Job: the crossbar of a fork that holds an ultrasonic wedge. It hangs under an arm, rolls on one screw and carries two fork legs. Datum: the roll axis and the yoke's top face.

- The screw has an 8 mm shoulder, 20 mm long, and an M6 thread of 11 mm. The arm and its bushes take up 16 mm of the shoulder.
- A 3 mm steel pin stands up from the yoke 14 mm from the axis and limits the roll.
- The legs are 12 mm wide with their inner faces 62 mm apart. The wedge's pivots are 70 mm below the top face.
- One leg must come off by hand to change the wedge, and return to the same place.
- A caught wedge pushes one leg sideways with 180 N.

Build six a year; it works in running water.

I sink the end of the shoulder into a close 8 mm seat. The seat carries the side load, so that the M6 thread below only holds. The 20 mm shoulder is 4 mm longer than the arm needs, but a seat of 4 mm is too shallow: a caught wedge pushes 68 mm below its middle and tips the yoke with 12 N m, which presses the seat's edges with 6 x 12 240 / (8 x 4²) = 570 MPa, twice the 275 MPa at which 6061 yields, and bends the screw's neck. So the seat is 9 mm deep, which brings the pressure down to 6 x 11 790 / (8 x 9²) = 110 MPa. For this I ask the lead engineer to change the screw for the same one with a 25 mm shoulder; the 20 mm one would clamp the arm before it reached the seat's floor.

Seat plus thread take 20 mm of height, but only round the screw. A hub 20 mm long therefore stands 5 mm out below the middle of the yoke, and the rest is 15 mm high, which leaves the legs and their M4 screws where they are. A width of 12 mm leaves 2 mm of metal round the seat.

The legs are the harder problem. Each hangs on one M4 screw, and 180 N at the wedge, 62.5 mm below that screw, tries to turn it with 11 N m. So each leg lies in a notch 12.06 mm wide and 3 mm deep. The notch's sides take the moment, and a leg that has been off goes back to its place.

Outside each notch a 4 mm wall remains, which makes the yoke 94 mm long. It is milled from 6061, with the stop pin pressed into a reamed hole.

The part in CadQuery (millimetres):

```python
"""Yoke. The z axis is the roll axis; z = 0 is the middle of the arm, 8 mm above the yoke's top face."""

import math
import cadquery as cq

PIVOT_D, PIVOT_L, PIVOT_SEAT, PIVOT_THREAD = 8, 16, 9, 11  # the shoulder, 25 long, is sunk in a seat, to keep bending off its neck; a seat of 4 would yield
YOKE_W, YOKE_H, YOKE_TOP = 12, 15, -PIVOT_L / 2
HUB_L, HUB_H = 20, PIVOT_SEAT + PIVOT_THREAD  # only the middle is as high as the screw needs
FORK_GAP = 62
FORK_W = 12
STOP_PIN = 14
FORK_Y = (FORK_GAP + FORK_W) / 2
NOTCH_DEEP, NOTCH_WALL = 3, 4  # each leg lies in a close notch of the yoke
LEAD_IN, POINT = 0.3, math.tan(math.radians(31))


def reamed(d, depth, at):
    """An H7 hole, down from at, with the drill's point below it."""
    core = round(d - 0.2, 1)
    return (
        cq.Workplane("XZ", origin=at)
        .polyline([
            (0, 0),
            (d / 2, 0),
            (d / 2, -depth),
            (core / 2, -depth),
            (core / 2, -depth - 0.6),
            (0, -depth - 0.6 - POINT * core / 2),
        ])
        .close()
        .revolve(360, (0, 0), (0, 1))
    )


end, floor, notch = FORK_Y + FORK_W / 2 + NOTCH_WALL, YOKE_W / 2 - NOTCH_DEEP, FORK_W / 2 + 0.03

bar = cq.Workplane("XY", origin=(0, 0, YOKE_TOP - YOKE_H)).box(YOKE_W, 2 * end, YOKE_H, centered=(True, True, False))
hub = cq.Workplane("XY", origin=(0, 0, YOKE_TOP - HUB_H)).box(YOKE_W, HUB_L, HUB_H, centered=(True, True, False))
notches = (
    cq.Workplane("XY", origin=(floor, 0, YOKE_TOP - YOKE_H))
    .pushPoints([(0, -FORK_Y), (0, FORK_Y)])
    .box(NOTCH_DEEP, 2 * notch, YOKE_H, centered=(False, True, False))
)

yoke = (
    bar.union(hub)
    .cut(notches)
    # the pivot's seat and thread
    .copyWorkplane(cq.Workplane("XY", origin=(0, 0, YOKE_TOP)))
    .pushPoints([(0, 0)])
    .cboreHole(6, PIVOT_D, PIVOT_SEAT)
    .cut(reamed(2.98, 8, (0, -STOP_PIN, YOKE_TOP)))
    # lead-ins of the seat and the stop pin's hole
    .faces(">Z")
    .edges("%CIRCLE")
    .chamfer(LEAD_IN)
    # the legs' M4 threads
    .copyWorkplane(cq.Workplane("YZ", origin=(floor, 0, YOKE_TOP - YOKE_H / 2)))
    .pushPoints([(-FORK_Y, 0), (FORK_Y, 0)])
    .hole(4)
)

result = yoke
```
